We need the upper skin for the fixed part of a drone's left tail panel. It meets a matching lower skin in the panel's middle plane, where the hinge line also lies. The hinge is a strip of cloth 0.18 mm thick between the two skins. At the root the section begins 172 mm ahead of the hinge, is 11 mm high at 94 mm ahead, and 7.5 mm at the hinge. At the tip, 458 mm out, these become 103 mm, 8.5 mm at 47 mm ahead, and 7.5 mm. The rudder behind swings 20° both ways; its front face starts 0.5 mm behind the hinge and leans back by 10°. Its balance horn swings past the tip; the horn's inner face starts 1 mm beyond the 458 mm and leans outward by 10°. The root stays open for a rib. A lock inside needs an M3 screw and an 11 mm boss to come through, 71 mm ahead of the hinge and 9 and 29 mm from the root. Inside, a carbon tube takes the bending up to 278 mm from the root, and a plywood web from there on. 400 a year.

Since the tube and the web carry the bending, the skin only has to hold the section and close the box. It is formed from ASA sheet, 0.9 mm thick.

At the hinge the skin turns down into a rear wall that ends 0.5 mm ahead of the hinge line and leans forward by 10°. With the rudder's 10° that opens a V of 20°, and the 1 mm gap at its foot keeps the faces apart at full swing. The tip is closed by a wall with the same lean, 1 mm short of the full 458 mm. Both walls stiffen the free edges, and their lean lets the skin off its tool.

The root is left open. For the lock I drill 3.4 and 11.5 mm holes, so the boss has a quarter of a millimetre all round.

The part in build123d (millimetres):

```python
"""Fin upper left. x runs aft, with the hinge line at x = 1029; the root is at y = -45 and the tip toward -y; z is up from the panel's middle plane."""

import math
from bisect import bisect
from functools import cache
from build123d import *

SKIN = 0.9
SEAM = 0.09
EDGE = 0.9
TAIL_ROOT, FIN_TIP, TAIL_HINGE, TAIL_END = 45, 503, 1029, 1110  # along the panel; x of hinge and trailing edge
FIN_ROOT_CREST, FIN_TIP_CREST = (857, 935, 11), (926, 982, 8.5)  # leading edge, spar line, half thickness
TAIL_AT_HINGE = 7.5
HORN_ROWS = [(503, 926, 1110, 1), (520, 938, 1108, 0.94), (538, 964, 1101, 0.76), (552, 1002, 1089, 0.5), (560, 1042, 1070, 0.24)]  # the rudder's balance horn, beyond this skin: place along the panel, leading edge, trailing edge, share of the thickness


def smooth(rows, x):
    """The row at x, on curves through the rows that never overshoot them."""
    k = min(max(bisect([r[0] for r in rows], x) - 1, 0), len(rows) - 2)
    rate = lambda i, j: (rows[i + 1][j] - rows[i][j]) / (rows[i + 1][0] - rows[i][0])

    def slope(i, j):
        p, q = rate(max(i - 1, 0), j), rate(min(i, len(rows) - 2), j)
        return 2 * p * q / (p + q) if p * q > 0 else 0

    return [hermite(x, rows[k][0], rows[k][j], slope(k, j), rows[k + 1][0], rows[k + 1][j], slope(k + 1, j)) for j in range(1, len(rows[0]))]


def hermite(x, x0, a, p, x1, b, q):
    h, t = x1 - x0, (x - x0) / (x1 - x0)
    return (1 + 2 * t) * (1 - t) ** 2 * a + t * (1 - t) ** 2 * h * p + t * t * (3 - 2 * t) * b + t * t * (t - 1) * h * q


def steps(a, b, n):
    return [a + (b - a) * k / n for k in range(n + 1)]


def curve(points):
    return Edge.make_spline([Vector(p) for p in points], parameters=list(range(len(points))))


def closed(*runs):
    """A wire of splines through each run of points, joined by straight lines."""
    edges = []
    for run, after in zip(runs, runs[1:] + runs[:1]):
        if len(run) > 1:
            edges.append(curve(run))
        if (Vector(run[-1]) - Vector(after[0])).length > 1e-6:
            edges.append(Edge.make_line(run[-1], after[0]))
    return Wire(edges)


def foil(nose, crest, high, hinge, at_hinge, tail, full=0.55, edge=EDGE):
    """One side of an aerofoil as z(x): a round nose up to the crest, a curve to the hinge, and a flat run to the trailing edge."""
    slope = (edge - at_hinge) / (tail - hinge)

    def height(x):
        if x <= crest:
            return high * max(1 - ((crest - x) / (crest - nose)) ** 2, 0) ** full
        return hermite(x, crest, high, 0, hinge, at_hinge, slope) if x < hinge else at_hinge + slope * (x - hinge)

    height.nose, height.tail = nose, tail
    return height


def foil_points(side, inset=0.0, end=None, count=22, even=0.0):
    """(x, z) along one side, that deep under it, closest together at the nose."""
    points = [(side.nose + inset, 0)]
    for t in steps(0, 1, count)[1:]:
        x = side.nose + ((end or side.tail) - side.nose) * (even * t + (1 - even) * t * t * (1.5 - t / 2))
        slope = (side(x + 0.01) - side(x - 0.01)) / 0.02
        shift = inset / math.hypot(1, slope)
        points.append((x + shift * slope, side(x) - shift) if t < 1 else (x, side(x) - inset * math.hypot(1, slope)))
    return points


def scaled(side, nose, tail, thick):
    """That side of an aerofoil between other edges, and thinner, but with the same trailing edge."""
    def height(x):
        along = (x - nose) / (tail - nose)
        return side(side.nose + along * (side.tail - side.nose)) * thick + EDGE * (1 - thick) * max(along, 0) ** 0.5

    height.nose, height.tail = nose, tail
    return height


def tail_side(u):
    """Either surface of a tail panel, u along it."""
    t = (min(u, FIN_TIP) - TAIL_ROOT) / (FIN_TIP - TAIL_ROOT)
    nose, crest, high = [a + (b - a) * t for a, b in zip(FIN_ROOT_CREST, FIN_TIP_CREST)]
    side = foil(nose, crest, high, TAIL_HINGE, TAIL_AT_HINGE, TAIL_END, 0.5)
    return side if u <= FIN_TIP else scaled(side, *smooth(HORN_ROWS, u))


def rounded(corners):
    """A face with straight sides through corners (u, v) or (u, v, radius)."""
    with BuildSketch() as sketch:
        with BuildLine():
            Polyline(*[c[:2] for c in corners], close=True)
        make_face()
        for c in corners:
            if len(c) > 2 and c[2]:
                fillet(sketch.vertices().sort_by_distance((c[0], c[1], 0))[0], c[2])
    face = sketch.sketch.face()
    return face if face.normal_at().Z > 0 else -face


def shrunk(corners, by):
    """The same anticlockwise outline, that much smaller all round."""
    out = []
    for a, b, c in zip(corners[-1:] + corners[:-1], corners, corners[1:] + corners[:1]):
        m, n = (Vector(p[1] - q[1], q[0] - p[0]).normalized() for p, q in ((a, b), (b, c)))
        spot = Vector(b[:2]) + (m + n) * (by / (1 + m.dot(n)))
        out.append((spot.X, spot.Y, b[2] - by if len(b) > 2 and b[2] else 0))
    return out


def oblong(x0, x1, y0, y1, radius=0):
    return [(x0, y0, radius), (x1, y0, radius), (x1, y1, radius), (x0, y1, radius)]


def on_surface(side, x, y, way, deep=0.0):
    """A frame that deep under a wing or tail surface, z outward and x aft."""
    slope = (side(x + 0.5) - side(x - 0.5))
    return Location(Plane((x, y, way * side(x)), x_dir=(1, 0, way * slope), z_dir=(-slope, 0, way))) * Pos(0, 0, -deep)


PLY_MID = 4
TAIL_LOCK_X = 958
LOCK_DEEP = 12.6
LOCK_DOT = 5
LOCK_KEY = 25
LOCK_BOSS = (11, 12.2, 7.3)
TAPE = 2 * SEAM
BEVEL = 10
HINGE_GAP = 1


def lock_seat(surface, x, rib, side=1):
    """On the lock pin's axis at the root rib, y outward."""
    return on_surface(surface(rib + LOCK_DOT), x, side * rib, 1, LOCK_DEEP) * Rot(0, 0, 90 - side * 90)


def tail_lock(side=1):
    return lock_seat(tail_side, TAIL_LOCK_X, TAIL_ROOT + PLY_MID, side)


def lock_holes(seat):
    return [(seat * Pos(0, LOCK_DOT, LOCK_DEEP), 3.4), (seat * Pos(0, LOCK_KEY, LOCK_DEEP), LOCK_BOSS[0] + 0.5)]


def drilled(body, holes):
    """A skin with holes: frame with z outward, diameter."""
    with BuildPart() as skin:
        add(body)
        for place, d in holes:
            with Locations(place):
                Cylinder(d / 2, 6, mode=Mode.SUBTRACT)
    return skin.part


def bevelled(outline, inset=0.0):
    """A block over an outline whose sides lean in by the bevel, from half a hinge strip above the middle plane."""
    lean = math.tan(math.radians(BEVEL))
    levels = (-4, 16) if inset else (TAPE / 2, 16)
    return Solid.make_loft([(Pos(0, 0, z) * rounded(shrunk(outline, inset + z * lean))).outer_wire() for z in levels], ruled=True)


def tail_half(stations, inset=0.0):
    """Half of a tail panel's body; with an inset, the room under its skin."""
    rings = []
    for u in stations:
        points = foil_points(tail_side(u + 0.7 * inset * (u > FIN_TIP)), inset)
        rings.append(closed([(x, u, z) for x, z in points], [(points[-1][0], u, -2)], [(points[0][0], u, -2)]))
    return Solid.make_loft(rings)


def fin_body(inset=0.0, past=0.0):
    with BuildPart() as body:
        add(tail_half(steps(TAIL_ROOT - past - inset, FIN_TIP, 4), inset))
        add(bevelled(oblong(800, TAIL_HINGE - HINGE_GAP / 2, 0, FIN_TIP - HINGE_GAP), inset), mode=Mode.INTERSECT)
    return body.part


@cache
def fin_shell():
    with BuildPart() as shell:
        add(fin_body())
        add(fin_body(SKIN), mode=Mode.SUBTRACT)
    return shell.part


@cache
def make_fin_upper_right():
    return drilled(fin_shell(), lock_holes(tail_lock()))


piece = make_fin_upper_right()

with BuildPart() as other:
    add(mirror(piece, Plane.XZ, mode=Mode.PRIVATE))

result = other.part
```
